A 6 mm rod links an air piston to a yoke, and carries up to 121 N endwise and 1.5 N m of bending in one plane.

Datum: the rod's inner end, which rests on the floor of a 5.8 mm socket in the piston. Before leaving the piston at 11.8 mm, it passes a ring magnet whose bore may be as small as 5.9 mm. An M3 screw enters this end by 5.1 mm.

It then slides 13 mm through a PTFE-lined bush and a nitrile lip seal, both fitted over the outer end.

That end rests 42 mm from the datum in a yoke socket, 1 mm deep, 5.1 mm wide across the bending plane and 7 mm long in it. An M3 screw of class 10.9 enters by 14 mm and must keep about 3 kN of clamp. The rod must not turn in the yoke. Yearly need: 1,000.

A lip seal wants a smooth, rust-free surface, so this is 303 stainless bar, turned, ground to 5.97 mm and tumbled to round the edges that the seal passes.

The inner 11.8 mm is a 5.77 mm spigot, which clears the smallest magnet. At the other end two flats, 5 mm across and 1.3 mm long, key the rod into the yoke. They are cut on the sides away from the bending plane, so they take almost no strength. They end in 30 degree ramps, and the tip has a 20 degree lead-in, both to spare the seal.

The outer screw hole is plain, 3.2 mm, for 8 mm before its thread begins. That gives the screw a free length to stretch, so a little settling costs less clamp force. The end face, about 14 mm², carries 210 MPa from the clamp and about 105 MPa from bending, so the bar must be cold drawn, not soft.

The model, in FreeCAD:

```python
"""Piston rod."""

import math
import FreeCAD as App
import Part
from FreeCAD import Vector

ANGLE = 30  # needles to the contact face
SIN = math.sin(math.radians(ANGLE))
STROKE = 6  # depth of the tips below the face, in the deepest of the three versions
FULL_OUT = round(STROKE / SIN, 1)
SUNK = 1  # withdrawn tips lie this far inside their holes
TRAVEL = FULL_OUT + SUNK
MOUTH, SMALL_EDGE = 0.3, 0.2  # chamfers at holes and on small edges
DRILL_POINT = 140
M3 = 3
M3_CORE = 2.5
RUN_OUT = 1  # tap drill beyond an M3 thread
RAMP = 30  # slope of each step that a seal passes
RAMP_RUN = 1 / math.tan(math.radians(RAMP))
PILOT_L = 9.5
BARREL_L = 33.5
FLOOR_T = 1.5
FLOOR = FLOOR_T - PILOT_L
CLIP_LAND = 1.2
CLIP_T = 1
CLIP_AT = BARREL_L - CLIP_LAND - CLIP_T
BUSH_SEAT = 4.1
ROD_GLAND_W = 2.8
ROD_GLAND_WALL = 0.7
ROD_GLAND_AT = BUSH_SEAT + ROD_GLAND_WALL
COLLAR_L = ROD_GLAND_AT + ROD_GLAND_W + ROD_GLAND_WALL
COLLAR_AT = CLIP_AT - COLLAR_L
BUMPER_T = 1
BUMPER_SUNK = 0.3
SPACER_T = 1  # 5 thick gives 4 mm of stroke, and 8 thick 2.5 mm, each with a longer screw
SPACER_AT = FLOOR + BUMPER_T
SPACER_GAP = 0.1
PISTON_AT = SPACER_AT + SPACER_T + SPACER_GAP
PISTON_L = COLLAR_AT - TRAVEL - (BUMPER_T - BUMPER_SUNK) - PISTON_AT
SOCKET_D, ROD_AT = 5.8, 3.4  # the rod's socket and its floor
ROD, ROD_PLAY = 6, 0.03
ROD_D = ROD - ROD_PLAY
ROD_L, ROD_THREAD = 42, 7
SPIGOT_D, SPIGOT_L, SPIGOT_RUN_OUT = SOCKET_D - ROD_PLAY, PISTON_L - ROD_AT, 0.3  # passes the magnet's smallest bore, 5.9
FLATS_AF, FLATS_L = 5, 1.3  # they key the rod to the yoke, lie out of the plane of bending, and end in ramps
LEAD_T, LEAD_L = 0.2, 0.55  # 20 degree lead-in for the rod seal
RELIEF_D, RELIEF_L, RELIEF_EDGE, YOKE_THREAD = 3.2, 8, 0.1, 15  # the rod screw stretches in the relief, and so keeps its preload


def point_length(d):
    return d / 2 / math.tan(math.radians(DRILL_POINT / 2))


def profile(*outline, y=0):
    """The face with the given (x, z) corners, parallel to the XZ plane."""
    points = [Vector(x, y, z) for x, z in outline]
    return Part.Face(Part.makePolygon(points + points[:1]))


def turned(*outline):
    """The solid of a half section, given as (radius, z)."""
    return profile(*outline).revolve(Vector(0, 0, 0), Vector(0, 0, 1), 360)


def hole(*steps, mouth=MOUTH):
    """A hole down from z = 0 in steps of (diameter, depth), with a chamfer at its mouth and the drill's point at its end."""
    outline, top = [(0, 0), (steps[0][0] / 2 + mouth, 0)], mouth
    for d, depth in steps:
        outline += [(d / 2, -top), (d / 2, -depth)]
        top = depth
    return turned(*outline, (0, -top - point_length(steps[-1][0])))


def tapped_m3(depth):
    return hole((M3, depth), (M3_CORE, depth + RUN_OUT))


flat, end = FLATS_AF / 2, ROD_L - FLATS_L
rod = turned((0, 0), (SPIGOT_D / 2 - SMALL_EDGE, 0), (SPIGOT_D / 2, SMALL_EDGE),
             (SPIGOT_D / 2, SPIGOT_L), (ROD_D / 2, SPIGOT_L + SPIGOT_RUN_OUT),
             (ROD_D / 2, ROD_L - LEAD_L), (ROD_D / 2 - LEAD_T, ROD_L), (0, ROD_L))
rod = rod.cut(tapped_m3(ROD_THREAD).rotated(Vector(0, 0, 0), Vector(0, 1, 0), 180))
yoke_hole = hole((RELIEF_D, RELIEF_L), (M3, YOKE_THREAD), (M3_CORE, YOKE_THREAD + RUN_OUT), mouth=RELIEF_EDGE)
rod = rod.cut(yoke_hole.translated(Vector(0, 0, ROD_L)))
# flats
beside = profile((flat, ROD_L), (flat, end), (ROD, end - (ROD - flat) * RAMP_RUN), (ROD, ROD_L), y=-ROD)
beside = beside.extrude(Vector(0, 2 * ROD, 0))
rod = rod.cut(beside)
rod = rod.cut(beside.mirror(Vector(0, 0, 0), Vector(1, 0, 0)))

result = rod
Part.show(result)
```
